Pressing this part with a finger frees the tap from a tap holder. Depths are from the holder's nose.
- Tap: 6.2 mm shank, sliding through.
- Holder: 12 mm guide bore; a cone from 2.2 to 7.7 mm deep, opening at 9 degrees a side; a 13 mm recess from 11 mm deep, entered over a ramp at 55 degrees to the axis; a step down to 10 mm at 16.5 mm.
- Three 3.5 mm grip balls, carried by this part and resting 5.1 mm deep. They must move freely in and out, and must not fall through when there is no tap.
- A wire snap ring, 1 mm wire for a 12 mm bore, resting with its centre 11.6 mm deep. It keeps the part in and must close to 12 mm during assembly.
- A 9.5 mm coil spring pushes on the rear end, 13.5 mm deep, with 6 to 11 N.
- Stroke: 2.5 mm, ending on the holder's nose.

Balls and taps rub on it all day, so it is turned from 20MnCr5, hardened and ground.

The body is 11.95 mm outside and 6.25 mm inside, 0.05 mm of play on each. A 17.5 mm flange gives the finger a face and stands 2.5 mm off the holder's nose, which makes it the stop. Fully pressed, the tail is still 0.5 mm short of the step.

The ball holes are 3.6 mm and drilled 2.85 mm deep, exactly the wall's thickness. Only the drill's point breaks into the bore. It leaves lips 2.6 mm apart on either side, which a 3.5 mm ball cannot pass.

The snap ring's groove has a 9.9 mm root. At 1.03 mm deep it swallows the 1 mm wire, and 1.8 mm of wall remains beneath it. The bore's mouth is chamfered 0.6 mm to lead the tap in.

The part in OpenSCAD (millimetres):

```openscad
// Release bush. z = 0 is the flange's front face, and z runs into the holder, whose nose lies at HOLDER_Z when the bush is at rest.

$fn = 96;

TAP_SHANK = 6.2;
TAP_PLAY = 0.05;
EDGE = 0.3;
CHAMFER = 0.4;
RELIEF_DEPTH = 0.2;
GUIDE_D = 12;
GUIDE_L = 11;
EXIT_ANGLE = 55;  // the snap ring stops on this ramp; prising the flange with about 150 N draws the bush out for cleaning
FLANGE_D = 17.5;
FLANGE_T = 2.3;
FLANGE_CHAMFER = 0.6;
BUSH_L = 18.3;
BUSH_PLAY = 0.05;
STROKE = 2.5;
GRIP_BALLS = 3;
GRIP_HOLE_D = 3.6;
GRIP_Z = 9.9;
GRIP_HOLE_DEPTH = 2.85;
DRILL_POINT = 118;  // the point leaves lips that keep the ball from falling into the bore
SNAP_WIRE = 1;
SNAP_GROOVE_D = 9.9;
SNAP_GROOVE_W = 1.1;  // the ring sinks flush on its way in
HOLDER_Z = FLANGE_T + STROKE;
SNAP_Z = HOLDER_Z + GUIDE_L + SNAP_WIRE / 2 / sin(EXIT_ANGLE);
BUSH_D = GUIDE_D - BUSH_PLAY;
SNAP_GROOVE_Z = SNAP_Z + SNAP_WIRE / 2 - SNAP_GROOVE_W;

r = BUSH_D / 2;
flange = FLANGE_D / 2;
bore = (TAP_SHANK + TAP_PLAY) / 2;
point = GRIP_HOLE_D / 2 / tan(DRILL_POINT / 2);

module profile() {
    difference() {
        polygon([
            [bore + FLANGE_CHAMFER, 0],
            [flange - EDGE, 0],
            [flange, EDGE],
            [flange, FLANGE_T - FLANGE_CHAMFER],
            [flange - FLANGE_CHAMFER, FLANGE_T],
            [r, FLANGE_T],
            [r, BUSH_L - CHAMFER],
            [r - CHAMFER, BUSH_L],
            [bore, BUSH_L],
            [bore, FLANGE_CHAMFER]
        ]);
        for (corner = [[SNAP_GROOVE_D / 2, SNAP_GROOVE_Z], [r - RELIEF_DEPTH, FLANGE_T]])
            translate(corner) square([r, SNAP_GROOVE_W]);
    }
}

// Drilled hole along +z, its full diameter starting at z = 0 and its point below
module grip_hole() {
    rotate_extrude()
        polygon([[0, -point], [GRIP_HOLE_D / 2, 0], [GRIP_HOLE_D / 2, r], [0, r]]);
}

module bush() {
    difference() {
        rotate_extrude() profile();
        for (i = [0 : GRIP_BALLS - 1])
            rotate([0, 0, i * 360 / GRIP_BALLS])
                translate([r - GRIP_HOLE_DEPTH, 0, GRIP_Z])
                    rotate([0, 90, 0])
                        grip_hole();
    }
}

bush();
```
